The vertical axis of a laser cutting head runs in an extruded aluminium body. Your part closes the body's lower end against dust and spatter, and carries the two rubber buffers that stop the axis at the bottom.

Datum: the body's end face is z = 0, its rear face y = 0, its middle x = 0. The body is 196 wide and reaches forward to y = -128. It has M5 threads at x = ±45, y = -6 and at x = ±91, y = -79. The buffers stand on top of your part at x = ±70, y = -106, each with a stud M4 x 6.

A slide moves up and down in front; its back is at y = -113, and it must not rub. A screw support inside ends at z = 1. Below you 30 is free.

If the axis runs away, the motor presses on the buffers with 2150 N in all. The part rides on the head's carriage, so keep it light. One per machine, 80 a year.

The buffers stand in front of the front screws, so the plate is levered off the body. Taken about the rear screws, the front pair holds 2150 x 100 / 73 = 2.9 kN, about 1.5 kN on each M5 screw. That is well within such a screw.

The front screws hold the plate only at its corners, so the load does not spread over the whole width. Each buffer stands 27 mm in front of its screw and 21 mm further in, a lever of 34 mm. With the buffer's half of the load, 1075 N, that makes 37 N m at the screw. Counting only a strip 40 mm wide and 8 mm thick, less the 5.5 mm hole, this is about 100 MPa, under half the yield strength of 6061-T6, 240 MPa. The same 8 mm takes the whole 6 mm stud in a tapped hole, so the buffers need no nuts.

The plate is milled from 6061 and black anodised. It is 196 mm wide to match the body and 112 mm deep, which stops 1 mm short of the slide. Apart from four 5.5 mm holes and the two M4 threads it is solid, to keep spatter out of the screw. It lies flat on the end face, under the screw support.

CAD program (CadQuery, mm):

```python
"""Z foot plate."""

import cadquery as cq

GUIDES = {
    15: dict(w=15, h=15, waist=11, screw=4, hole=4.5, head=7.5, sink=5.3, top=28, gap=4.3, wide=34, long=61.4, steel=39.4, along=26, across=26, deep=5, port=4, drop=8),
    20: dict(w=20, h=17.5, waist=14.6, screw=5, hole=6, head=9.5, sink=8.5, top=30, gap=4.6, wide=44, long=77.5, steel=50.5, along=36, across=32, deep=6, port=6, drop=6),
    25: dict(w=23, h=22, waist=16.6, screw=6, hole=7, head=11, sink=9, top=40, gap=5.5, wide=48, long=84, steel=58, along=35, across=35, deep=8, port=6, drop=10),
}
CLEAR = {3: 3.4, 4: 4.5, 5: 5.5, 6: 6.6, 8: 9, 10: 11}
CARRIAGE_W = 196
Z_RAIL_Y = -85
Z_RAILS = (-70, 70)
Z_END_SCREWS = [(-45, -6), (45, -6), (-91, -79), (91, -79)]
Z_FOOT_T = 8
SLIDE_Y = Z_RAIL_Y - GUIDES[15]["top"]

LOW_BUFFERS = [(x, SLIDE_Y + 7) for x in Z_RAILS]

result = (
    cq.Workplane("XY", origin=(0, SLIDE_Y + 1, -Z_FOOT_T))
    .box(CARRIAGE_W, -(SLIDE_Y + 1), Z_FOOT_T, centered=(True, False, False))
    .faces(">Z")
    .workplane(origin=(0, 0, 0))
    .pushPoints(Z_END_SCREWS)
    .hole(CLEAR[5])
    .faces(">Z")
    .workplane(origin=(0, 0, 0))
    .pushPoints(LOW_BUFFERS)
    .hole(4)
)
```
